- Standing body of a worm slew drive; z = 0 is its base face on the slewing axis.
- Base: 20 M16 bolts on 365.1 mm, every 18° from 0°, pass through into a bearing ring seated at z = 46. The ring's spigot is 403.9 mm across, up to z = 53. M10 screws from below, at 9°, 99°, 189° and 279°, also hold it.
- Under the ring: O-ring 392 × 3.
- A wheel 518 mm across, with a 425 mm bore, turns between z = 50 and 84. Its cover, 522 mm across, needs a lip seal seated at 536 mm, z = 110.
- Worm: 64 mm thick, axis at z = 70, 282.5 mm off centre towards 270°.
- Along it from the middle, both ways: needle bearing 78 × 25 from 99 mm; thrust bearing, 78 across, from 125; cap face at 166, with a 78.94 mm spigot, 78 × 2 O-ring and four M12 screws on 104 mm, 25° off horizontal.
- Loads: 283 kN along the worm, either way; 70 kN on one needle bearing.
- Outdoors, greased, 2,000 a year.

The shape is a deep pan with a tube across one side, so I sand cast it in ductile iron and machine only the seats. The mould parts through the worm's axis, which gives the tube and the pan their draft in both directions.

The worm's 283 kN has to reach the base bolts. The hub under the ring is 46 mm thick, the floor below the wheel 22 mm, and two ribs on the back, 11.5 mm thick at the floor and 10.5 mm at their edge, tie the tube's ends to the hub.

A lip of 404 mm bore centres the ring with 0.1 mm of play. The M10 holes are therefore a loose 12 mm and do not compete with it; their counterbores are 12 mm deep and keep the heads 2 mm below the base face. Plain bolt holes would leave 20 sharp mouths in the base face, so each has a 0.4 mm chamfer there.

The tube is cored at 70 mm, 3 mm clear of the 64 mm worm. Each needle seat is 77.97 mm for a press fit and stops at a shoulder. Beyond it the bore opens to 79 mm, so the turning thrust washer runs free.

The model, in build123d:

```python
"""Housing."""

import math
from build123d import *

BORE = 324
FLOOR_Z = 46
REGISTER_D = 404
REGISTER_OD = 422
REGISTER_TOP = 52
EDGE, BREAK = 1, 0.4  # chamfers on the bore and the base, and on other cut edges
BOLTS = 20
BOLT_CLEAR = 17.5
BASE_CIRCLE, BASE_D = 365.1, 406
HOUSING_SCREW_ANGLES = (9, 99, 189, 279)
WORM_D = 64
CENTRES, WORM_Z = 282.5, 70
PAN_R, PAN_Z, RIM_Z, PAN_ROUND = 275, 22, 117, 26
CHAMBER_R, HUB_R, TROUGH_R, TROUGH_Z, TROUGH_ROUND = 262, 215, 256, 44, 8  # the floor under the trough carries the worm's thrust to the hub
DRAFT, DEEP_DRAFT, BLEND, STOCK = 1.5, 3, 8, 4
RIM_R = round(PAN_R - (RIM_Z - WORM_Z) * math.tan(math.radians(DRAFT)), 1)
TUBE_END, BOSS_START, TAPER_START = 166, 114, 92
BELLY_R, BELLY_DROP = 42.5, 13.5
END_SPOT_D = 130  # the cutter that faces the tube's ends
RIB_X, RIB_W, RIB_Z, RIB_KNEE, RIB_END = 158, 14, 3, 184, 110
CORE_D, NEEDLE_SEAT, END_BORE = 70, 77.97, 79  # the seat is N7; the end bore clears the turning thrust washer
TUBE_NIPPLE_X = 137  # over the thrust rollers: the grease leaves through the needles
CAP_T, CAP_HALF, CAP_R, CAP_CORNER, FLANK = 28, 46.5, 64, 5, 18
CAP_CIRCLE, CAP_SCREW_ANGLES = 104, (25, 155, 205, 335)
OUTER_SEAT_D, OUTER_SEAT_Z = 536, 110
FOOT_GROOVE_W, FOOT_GROOVE_DEPTH = 2.5, 2
CAP_REBATE_D = 84.2
CAP_REBATE_DEPTH = 1.5
FLOOR_RING = (392, 3)
RING_GROOVE_W = 4
RING_GROOVE_DEPTH = 2.3
NEEDLE_W = 25
NEEDLE_X = 99
END_BORE_DEPTH = TUBE_END - NEEDLE_X - NEEDLE_W
CAP_SCREW = dict(d=12, length=40, head=18, key=10, clear=13, bore=19, sink=12.5, tap=28)  # class 12.9, 125 N m: 327 kN of proof load a cap
HOUSING_SCREW = dict(d=10, length=50, head=16, key=8, clear=12, bore=18, sink=12, tap=20)  # ISO 273 coarse: the lip alone locates
PITCH = {6: 1, 8: 1, 10: 1.5, 12: 1.75, 16: 2}
NIPPLE_D = 8
NIPPLE_TAP = 7.5
GREASE_WAY = 4
NIPPLE_SPOT = 15
TUBE_SINK = 2
TUBE_NIPPLES = [(-TUBE_NIPPLE_X, CAP_R), (0, BELLY_R + BELLY_DROP), (TUBE_NIPPLE_X, CAP_R)]


def groove(r, z, outward, upward):
    return [(r, z), (r + outward, z), (r + outward, z + upward), (r, z + upward)]


CHAMBER = [(BORE / 2 + EDGE, 0), (BORE / 2, EDGE), (BORE / 2, REGISTER_TOP), (CHAMBER_R, REGISTER_TOP), (CHAMBER_R, OUTER_SEAT_Z),
           (OUTER_SEAT_D / 2, OUTER_SEAT_Z), (OUTER_SEAT_D / 2, RIM_Z - BREAK), (OUTER_SEAT_D / 2 + BREAK, RIM_Z)]
RING_SEAT = [(BORE / 2 - EDGE, FLOOR_Z - EDGE - BREAK), (BORE / 2 + BREAK, FLOOR_Z), (REGISTER_D / 2, FLOOR_Z),
             (REGISTER_D / 2, REGISTER_TOP - EDGE / 2), (REGISTER_D / 2 + EDGE, REGISTER_TOP + EDGE / 2), (BORE / 2 - EDGE, REGISTER_TOP + EDGE / 2)]
BASE_EDGE = [(BASE_D / 2 - 2 * EDGE, -EDGE), (BASE_D / 2 + EDGE, -EDGE), (BASE_D / 2 + EDGE, 2 * EDGE)]
RIM_EDGE = [(RIM_R - 2 * BREAK, RIM_Z + BREAK), (RIM_R, RIM_Z - BREAK), (CENTRES, RIM_Z - BREAK), (CENTRES, RIM_Z + BREAK)]  # runs out over the tube
WHEEL_ROOM = groove(REGISTER_OD / 2, FLOOR_Z, CHAMBER_R - REGISTER_OD / 2, REGISTER_TOP + EDGE - FLOOR_Z)
FLOOR_GROOVE = groove((sum(FLOOR_RING) - RING_GROOVE_W) / 2, FLOOR_Z, RING_GROOVE_W, -RING_GROOVE_DEPTH)
OUTER_FOOT_GROOVE = groove(OUTER_SEAT_D / 2 - EDGE, OUTER_SEAT_Z, EDGE + FOOT_GROOVE_DEPTH, FOOT_GROOVE_W)
UP = (Align.CENTER, Align.CENTER, Align.MIN)
DOWN = (Align.CENTER, Align.CENTER, Align.MAX)
WORM_PLANE = Plane((0, -CENTRES, WORM_Z), x_dir=(0, 1, 0), z_dir=(1, 0, 0))
ENDS = [WORM_PLANE.location, WORM_PLANE.location * Rot(180, 0, 0)]
CAP_FACES = [end * Pos(0, 0, TUBE_END) for end in ENDS]
BOLT_ANGLES = [360 * k / BOLTS for k in range(BOLTS)]


def tan(degrees):
    return math.tan(math.radians(degrees))


def polar(r, degrees):
    return Vector(r, 0).rotate(Axis.Z, degrees)


def on_circle(d, angles, z, down=False):
    return [Pos(polar(d / 2, a)) * Pos(0, 0, z) * Rot(180 * down, 0, 0) for a in angles]


def under_tube(x, r):
    return Pos(x, -CENTRES - r, WORM_Z) * Rot(90, 0, 0)


def turned(*points):
    with BuildPart() as body:
        with BuildSketch(Plane.XZ):
            Polygon(*points, align=None)
        revolve(axis=Axis.Z)
    return body.part


def countersink(d):
    """Breaks the mouth of a hole under z = 0."""
    return turned((0, 0), (d / 2 + BREAK, 0), (0, -d / 2 - BREAK))


def drill_depth(d, depth):
    return depth + 3 * PITCH[d]


def tapped(d, depth):
    """A blind tapped hole under z = 0, with its core hole."""
    core, end = (d - PITCH[d]) / 2, drill_depth(d, depth)
    return turned((0, 0), (d / 2, 0), (d / 2, -depth), (core, -depth), (core, -end), (0, -end - core * tan(31)))


def tube_section(belly=False):
    """Round sides, straight flanks and arched ends; x points to the wheel."""
    side = polar(CAP_HALF, 90 - FLANK)
    corner = polar(CAP_R, 90 - FLANK - math.degrees(math.acos(CAP_HALF / CAP_R)))
    low_side, low, bottom = Vector(-side.X, side.Y), Vector(-corner.X, corner.Y), -CAP_R
    if belly:
        lean = 90 + math.degrees(math.asin((CAP_HALF - BELLY_R) / BELLY_DROP))
        low_side, low, bottom = polar(CAP_HALF, lean), polar(BELLY_R, lean) - (BELLY_DROP, 0), -BELLY_R - BELLY_DROP
    with BuildSketch() as section:
        with BuildLine():
            Line(corner, side)
            ThreePointArc(side, (0, CAP_HALF), low_side)
            Line(low_side, low)
            mirror(about=Plane.XZ)
            ThreePointArc(corner, (CAP_R, 0), (corner.X, -corner.Y))
            ThreePointArc(low, (bottom, 0), (low.X, -low.Y))
        make_face()
        fillet([v for v in section.vertices() if math.isclose(v.center().length, CAP_R)], CAP_CORNER)
    return section.face()


def housing_casting():
    """Pan and solid tube, parted through the worm's axis, with stock on the base and the rim; the tube has its finished length."""
    slope, top, foot = tan(DRAFT), RIM_Z + STOCK, BASE_D / 2
    reach, taper = TUBE_END + CAP_T, (CAP_R - BELLY_R - BELLY_DROP) / (BOSS_START - TAPER_START)
    with BuildPart() as boss:
        Cone(CAP_R - BOSS_START * taper, CAP_R + (reach - BOSS_START) * taper, reach, align=UP)
        extrude(tube_section(), reach, dir=(0, 0, 1), mode=Mode.INTERSECT)
        fillet(boss.faces().filter_by(GeomType.CONE).edges().filter_by(lambda e: e.bounding_box().min.Z > 1), BLEND / 2)
    with BuildPart() as ribs:
        with BuildSketch(Plane.XY.offset(WORM_Z)):
            with GridLocations(2 * RIB_X, 0, 2, 1):
                Rectangle(RIB_W, 2 * (CENTRES + STOCK))
        extrude(amount=-WORM_Z, taper=DRAFT)
        with BuildSketch(Plane.YZ):
            Polygon((-CENTRES, WORM_Z), (-CENTRES, WORM_Z - BELLY_R), (-RIB_KNEE, RIB_Z), (-RIB_END, RIB_Z), (-RIB_END, WORM_Z), align=None)
        extrude(amount=TUBE_END, both=True, mode=Mode.INTERSECT)
    with BuildPart() as casting:
        extrude(WORM_PLANE * tube_section(belly=True), reach, both=True)
        with Locations(*ENDS):
            add(boss.part)
        with BuildSketch(Plane.YZ) as pan:
            Polygon((0, -STOCK), (foot - STOCK * slope, -STOCK), (foot + PAN_Z * slope, PAN_Z),
                    (PAN_R - (WORM_Z - PAN_Z) * tan(DEEP_DRAFT), PAN_Z), (PAN_R, WORM_Z),
                    (PAN_R - (top - WORM_Z) * slope, top), (0, top), align=None)
            fillet(pan.vertices().group_by(Axis.Y)[1].sort_by(Axis.X)[0], TROUGH_ROUND)
            fillet([v for v in pan.vertices() if v.X > TROUGH_R and v.Y < top], PAN_ROUND)
        drum = revolve(axis=Axis.Z)
        fillet(casting.edges(Select.NEW), BLEND)
        Box(2 * TUBE_END, 4 * PAN_R, 4 * PAN_R, mode=Mode.INTERSECT)  # tube and blend end at the caps
        add(drum)
        add(ribs.part)
    return casting.part


def pan_hollow():
    """The cored inside of the pan, before machining."""
    slope, top, floor, lip, bore = tan(DEEP_DRAFT), RIM_Z + STOCK, FLOOR_Z + STOCK, REGISTER_TOP + STOCK, BORE / 2 - STOCK
    with BuildPart() as hollow:
        with BuildSketch(Plane.YZ) as section:
            Polygon((0, -STOCK), (bore - (floor + STOCK) * slope, -STOCK), (bore, floor), (BASE_CIRCLE / 2, floor),
                    (REGISTER_D / 2, lip), (HUB_R, lip), (HUB_R + (lip - TROUGH_Z) * slope, TROUGH_Z), (TROUGH_R, TROUGH_Z),
                    (TROUGH_R + (top - TROUGH_Z) * slope, top), (0, top), align=None)
            fillet(section.vertices().group_by(Axis.Y)[1], TROUGH_ROUND)
        revolve(axis=Axis.Z)
    return hollow.part


def grease_port(sink, depth):
    """Spot face, thread and way for a nipple, under z = 0."""
    with BuildPart() as port:
        Cylinder(NIPPLE_SPOT / 2, sink, align=DOWN)
        Cylinder(GREASE_WAY / 2, depth, align=DOWN)
        with Locations((0, 0, -sink)):
            add(tapped(NIPPLE_D, NIPPLE_TAP))
    return port.part


def screw_hole(screw, depth):
    return turned((0, 0), (screw["bore"] / 2 + BREAK, 0), (screw["bore"] / 2, -BREAK), (screw["bore"] / 2, -screw["sink"]),
                  (screw["clear"] / 2, -screw["sink"]), (screw["clear"] / 2, -depth), (0, -depth))


with BuildPart() as housing:
    add(housing_casting())
    add(pan_hollow(), mode=Mode.SUBTRACT)
    split(bisect_by=Plane.XY)
    split(bisect_by=Plane.XY.offset(RIM_Z), keep=Keep.BOTTOM)
    add(turned((0, 0), *CHAMBER, (0, RIM_Z)), mode=Mode.SUBTRACT)
    for cut in (RING_SEAT, WHEEL_ROOM, FLOOR_GROOVE, OUTER_FOOT_GROOVE, BASE_EDGE, RIM_EDGE):
        add(turned(*cut), mode=Mode.SUBTRACT)
    with Locations(on_circle(BASE_CIRCLE, BOLT_ANGLES, 0, down=True)):
        Cylinder(BOLT_CLEAR / 2, FLOOR_Z, align=DOWN, mode=Mode.SUBTRACT)
        add(countersink(BOLT_CLEAR), mode=Mode.SUBTRACT)
    with Locations(on_circle(BASE_CIRCLE, HOUSING_SCREW_ANGLES, 0, down=True)):
        add(screw_hole(HOUSING_SCREW, FLOOR_Z), mode=Mode.SUBTRACT)
    with Locations(WORM_PLANE):
        Cylinder(CORE_D / 2, 2 * TUBE_END, mode=Mode.SUBTRACT)
    with Locations(CAP_FACES):
        Cylinder(END_SPOT_D / 2, CAP_T, align=UP, mode=Mode.SUBTRACT)
        Cylinder(NEEDLE_SEAT / 2, TUBE_END - NEEDLE_X, align=DOWN, mode=Mode.SUBTRACT)
        Cylinder(END_BORE / 2, END_BORE_DEPTH, align=DOWN, mode=Mode.SUBTRACT)
        Cylinder(CAP_REBATE_D / 2, CAP_REBATE_DEPTH, align=DOWN, mode=Mode.SUBTRACT)
        with Locations(on_circle(CAP_CIRCLE, CAP_SCREW_ANGLES, 0)):
            add(tapped(CAP_SCREW["d"], CAP_SCREW["tap"]), mode=Mode.SUBTRACT)
    for x, r in TUBE_NIPPLES:
        with Locations(under_tube(x, r)):
            add(grease_port(TUBE_SINK, r - WORM_D / 2), mode=Mode.SUBTRACT)

result = housing.part
```
